The front bearing of our servo motor drops into the flange from outside, and something must keep it there. That is this part.

Take the floor of the flange's round recess as datum. The recess is 92.5 mm across and 7.3 mm deep; nothing may stand out of it. The bearing's outer ring, 62 mm across, lies with its face 3.2 mm below the floor, in a 62 mm bore. Three M4 threads, 8 mm deep, are evenly spaced on a 77 mm circle. The ring must always be clamped, whatever the tolerances, against 291 N outward and 1174 N sideways.

The shaft is 29.9 mm across. A circlip turns with it, 38.1 mm across and reaching to 1.7 mm below the floor. A rubber ring lies on the floor's edge: foot 2.2 mm thick from 84.6 mm outward, to be squeezed by 0.4 mm; body bore 88.5 mm; lip 85 mm free. Leave room for a shaft seal 30 × 45 × 7 mm. Yearly need: 10,000.

The clamp must never be lost, so the part touches the bearing before it touches the flange. A spigot 61.94 mm across and 3.5 mm long reaches the ring and leaves 0.3 mm under the plate. Three M4 screws at 1.2 N m give about 4500 N. Friction on both faces of the ring, at 0.15, is 1350 N against 1174 N.

It is die-cast in A380 and turned from both sides. The plate is 87 mm across and 7 mm thick, flush with the recess's mouth. That rim stretches the rubber lip by 2 mm, and a 1.5 mm rebate outside 84 mm squeezes the foot from 2.2 to 1.8 mm.

The bore is 45 mm for 7 mm, the seat of the shaft seal. Below it a 1.5 mm lip with a 31 mm hole clears the shaft by 0.55 mm and the circlip by 0.5 mm. Screw heads sink 4.2 mm. Twelve drafted pockets, 3 mm deep, take out metal; those beside the screws are narrower, to leave their bosses whole.

The model, in build123d:

```python
"""Bearing retainer."""

import math
from functools import cache
from build123d import *

SIDE = 100
STOCK = 0.5  # left on a cast face that is machined
DRAFT, CORE_DRAFT, ROOT_R = 1, 3, 0.8
LEAD_IN = 0.5
SLIP = 0.03
CLEAR = {3: 3.4, 4: 4.5, 5: 5.5}
PILOT_H = 3
SHOULDER_D = 56
FRONT_BEARING = (30, 62, 16, 40.3)
X_FRONT_BEARING = -7.5
RETAINER_D, RETAINER_T, SEAL_SEAT_D, SEAL_SEAT_DEPTH = 87, 7, 45, 7
LIP_T, LIP_BORE = 1.5, 31
FACE_PCD, FACE_ANGLE, FACE_CBORE_D, FACE_CBORE_DEPTH = 77, 30, 8, 4.2
POCKETS, POCKET_IN, POCKET_OUT, POCKET_RIB, POCKET_NARROW, POCKET_DEPTH, POCKET_DRAFT = 12, 24.3, 40, 3.6, 9.3, 3, 10
REBATE_D = 84
REBATE_DEPTH = 1.5


def polar(r, degrees):
    return r * math.cos(math.radians(degrees)), r * math.sin(math.radians(degrees))


def turned(point, degrees):
    c, s = polar(1, degrees)
    return point[0] * c - point[1] * s, point[0] * s + point[1] * c


def circle_of(d, count, start=0):
    return [polar(d / 2, start + 360 * k / count) for k in range(count)]


def lean(height, degrees=CORE_DRAFT):
    return height * math.tan(math.radians(degrees))


FACE_HOLES = circle_of(FACE_PCD, 3, FACE_ANGLE)


def outline(corners):
    """A face from its corners, (x, y) or (x, y, radius)."""
    with BuildSketch() as sketch:
        Polygon(*[c[:2] for c in corners], align=None)
        for radius in sorted({c[2] for c in corners if len(c) > 2}):
            spots = [c[:2] for c in corners if c[2:] == (radius,)]
            fillet([v for v in sketch.vertices() if any(math.dist(s, (v.X, v.Y)) < 1e-6 for s in spots)], radius)
    return sketch.sketch


def section(corners):
    """A half section (r, z) to revolve about z."""
    return Plane.XZ * outline(corners)


def drafted(sketch, z0, z1, degrees=DRAFT):
    """The sketch at z0, extruded to z1 and narrowing on the way."""
    with BuildPart() as prism:
        extrude(Pos(0, 0, z0) * sketch, z1 - z0, dir=(0, 0, 1))
        sides = [f for f in prism.faces() if abs(f.normal_at().Z) < 1e-3]
        draft(sides, Plane((0, 0, z0), z_dir=(0, 0, z1 - z0)), degrees)
    return prism.part


def cored(sketch, mouth, floor, degrees=CORE_DRAFT):
    """A cast pocket: drafted, and rounded at its floor."""
    with BuildPart() as pocket:
        add(drafted(sketch, mouth, floor, degrees))
        fillet(pocket.faces().sort_by(Axis.Z)[-1 if floor > mouth else 0].edges(), ROOT_R)
    return pocket.part


def corners_of(sketch):
    """The vertices at which an outline still has a kink."""
    def kinked(v):
        ways = [e.tangent_at(0 if (e.position_at(0) - Vector(v)).length < 1e-6 else 1) for e in sketch.edges() if any((Vector(w) - Vector(v)).length < 1e-6 for w in e.vertices())]
        return len(ways) == 2 and abs(ways[0].dot(ways[1])) < 0.9999

    return [v for v in sketch.vertices() if kinked(v)]


def pocket_outline(narrow):
    """A pocket about +x. A narrow one (1 or -1) runs beside the rib on that side, and leaves the boss of a screw standing."""
    half = 180 / POCKETS
    apex = POCKET_RIB / 2 / math.sin(math.radians(half))
    with BuildSketch() as sketch:
        Circle(POCKET_OUT)
        Circle(POCKET_IN, mode=Mode.SUBTRACT)
        if narrow:
            with Locations(turned((SIDE / 2, -narrow * (POCKET_RIB + POCKET_NARROW) / 2), narrow * half)):
                Rectangle(SIDE, POCKET_NARROW, rotation=narrow * half, mode=Mode.INTERSECT)
        else:
            Polygon((apex, 0), (apex + SIDE, -lean(SIDE, half)), (apex + SIDE, lean(SIDE, half)), align=None, mode=Mode.INTERSECT)
        fillet([v for v in corners_of(sketch) if math.hypot(v.X, v.Y) > POCKET_OUT - 0.01], 2)
        fillet(corners_of(sketch), 1.5)
    return sketch.sketch


@cache
def cast_bearing_retainer():
    """z = 0 is the pocketed face."""
    rim, seat, lip = RETAINER_D / 2 + 0.3, SEAL_SEAT_D / 2 - 0.3, LIP_BORE / 2 - STOCK
    back, nose, spigot = -RETAINER_T - 0.3, X_FRONT_BEARING - PILOT_H - STOCK, FRONT_BEARING[1] / 2 + STOCK
    floor, under = -SEAL_SEAT_DEPTH + STOCK, -SEAL_SEAT_DEPTH - LIP_T
    with BuildPart() as casting:
        revolve(section([(seat, 0), (rim, 0), (rim + lean(-back, 2), back), (spigot + lean(back - nose), back, ROOT_R), (spigot, nose), (SHOULDER_D / 2, nose),
                         (SHOULDER_D / 2 - lean(under - nose), under, 0.8), (lip - 0.1, under), (lip, floor), (seat - lean(-floor), floor, 0.8)]), Axis.Z)
        for k, narrow in enumerate((1, 0, 0, -1)):
            with PolarLocations(0, len(FACE_HOLES), FACE_ANGLE + 360 * (k + 0.5) / POCKETS):
                add(cored(pocket_outline(narrow), 0, -POCKET_DEPTH, POCKET_DRAFT), mode=Mode.SUBTRACT)
    return casting.part


rim, spigot, nose = RETAINER_D / 2, (FRONT_BEARING[1] - 2 * SLIP) / 2, X_FRONT_BEARING - PILOT_H
rebate = REBATE_DEPTH - RETAINER_T
with BuildPart() as retainer:
    add(cast_bearing_retainer())
    # Rim, the seal's rebate, and the spigot that bears on the outer ring
    revolve(section([(rim, 1), (rim, rebate + 0.3), (rim - 0.3, rebate), (REBATE_D / 2, rebate), (REBATE_D / 2, -RETAINER_T), (spigot, -RETAINER_T), (spigot, nose + LEAD_IN),
                     (spigot - LEAD_IN, nose), (0, nose), (0, nose - 1), (SIDE, nose - 1), (SIDE, 1)]), Axis.Z, mode=Mode.SUBTRACT)
    revolve(section([(0, 0), (SEAL_SEAT_D / 2 + 0.3, 0), (SEAL_SEAT_D / 2, -0.3), (SEAL_SEAT_D / 2, -SEAL_SEAT_DEPTH), (LIP_BORE / 2, -SEAL_SEAT_DEPTH),
                     (LIP_BORE / 2, nose), (0, nose)]), Axis.Z, mode=Mode.SUBTRACT)
    with Locations(*FACE_HOLES):
        CounterBoreHole(CLEAR[4] / 2, FACE_CBORE_D / 2, FACE_CBORE_DEPTH)

result = retainer.part
```
